Two of these plates, side by side, form the frame inside each track. Positions are (y rearward, z above the floor) in mm.

- Arm pivots, 12 mm pins: (−347, 185), (−214, 199), (−31, 199), (133, 199)
- Spring struts' upper pins, 12 mm: z 243.2 at y −274, −110, 79, 239
- Hull posts, M12: z 242 at y −242, −39, 190
- Roller axle, 20 mm: (−53, 337)
- Idler axle, 25 mm: z 248, sliding from y −426 to −390
- Idler's tension block, M6: y −273 and −256, each at z 268 and 289
- Guard fixings, M6: (−306, 287), (−177, 274), (26, 274), (155, 287)

A strut pushes with up to 4.3 kN, shared by both plates. Grit and water everywhere. 240 a year, one shape for all.

Everything here lies in one plane, so a laser-cut plate does it, and a symmetrical stack lets one shape serve both tracks.

Mild steel of 6.35 mm is enough at the pins: 2,150 N / (12 × 6.35) = 28 MPa. The eight pin holes are reamed in a jig, because arms and struts have to line up across two plates. The roller's 20 mm hole is reamed with them, as its axle has only 0.05 mm of play. The M12 and M6 holes have clearance, 13.5 and 6.6 mm.

The idler's axle runs in a slot of 61.5 × 25.5 mm, its 36 mm of travel plus the axle and 0.5 mm of play. Ahead of it 27 mm of plate remains.

The outline follows the holes. The main band lies between 216 and 297 mm above the floor. It drops in a lobe to each pivot and rises in a hump to the roller's axle, which saves plate between them. Two smaller humps hold further M6 holes for spacers between the plates. The finish is powder, with the nine reamed holes plugged: a coat of 0.08 mm would close each by 0.16 mm, and neither pins nor axle would go in.

CAD program (CadQuery, mm):

```python
"""Frame plate."""

from math import cos, radians, sin
import cadquery as cq

PLATE_T = 6.35
CLEAR = {3: 3.4, 4: 4.5, 5: 5.5, 6: 6.6, 8: 9, 10: 11, 12: 13.5}
POSTS = [(-242, 242), (-39, 242), (190, 242)]
ROLLER = (-53, 337)
IDLER = (-412, 248)
IDLER_SLIDE = 25
IDLER_TRAVEL = (-14, 22)
AXLE_D = 20
PIVOTS = [(-347, 185), (-214, 199), (-31, 199), (133, 199)]
STRUT_FEET = [(-303, 135), (-139, 135), (50, 135), (210, 135)]
STRUT_L = 112
STRUT_LEAN = 15
STRUT_HEADS = [(y + STRUT_L * sin(radians(STRUT_LEAN)), z + STRUT_L * cos(radians(STRUT_LEAN))) for y, z in STRUT_FEET]
GUARD_POSTS = [(-306, 287), (-177, 274), (26, 274), (155, 287)]
SPACERS = [(-290, 314), (-177, 314), *GUARD_POSTS[1:]]
PIN_D = 12
BLOCK_SCREWS = [GUARD_POSTS[0], *[(y, z) for y in (-273, -256) for z in (268, 289)]]


def rounded(corners):
    """A sketch through corners (x, y, radius)."""
    points = [(x, y) for x, y, _ in corners]
    sketch = cq.Sketch().polygon(points + points[:1])
    for x, y, r in corners:
        sketch.reset().vertices(cq.selectors.NearestToPointSelector((x, y, 0))).fillet(r)
    return sketch.reset()


FRAME_TOP = 297

low, high, nose, tail = 216, FRAME_TOP, IDLER[0] - 54, 270
outline = [(nose, IDLER[1] + 28, 14), (nose, IDLER[1] - 28, 14)]
for y, z in PIVOTS:
    outline += [(y - 34, low, 10), (y - 14, z - 17, 14), (y + 14, z - 17, 14), (y + 34, low, 10)]
outline += [(tail, low, 15), (tail, high, 15)]
for (y, z), r in ((ROLLER, 20), (SPACERS[1], 11), (SPACERS[0], 11)):
    outline += [(y + r + 14, high, 8), (y + r, z + r, r), (y - r, z + r, r), (y - r - 14, high, 8)]
outline.append((-365, high, 20))

ahead, astern = IDLER_TRAVEL
result = (
    cq.Workplane("XY")
    .placeSketch(rounded(outline))
    .extrude(PLATE_T)
    .faces(">Z")
    .workplane(origin=(0, 0, PLATE_T))
    .pushPoints([(IDLER[0] + (ahead + astern) / 2, IDLER[1])])
    .slot2D(IDLER_SLIDE + 0.5 + astern - ahead, IDLER_SLIDE + 0.5)
    .cutBlind(-PLATE_T)
    .pushPoints(PIVOTS + STRUT_HEADS)
    .hole(PIN_D)
    .pushPoints(POSTS)
    .hole(CLEAR[12])
    .pushPoints(SPACERS + BLOCK_SCREWS)
    .hole(CLEAR[6])
    .pushPoints([ROLLER])
    .hole(AXLE_D)
)
```
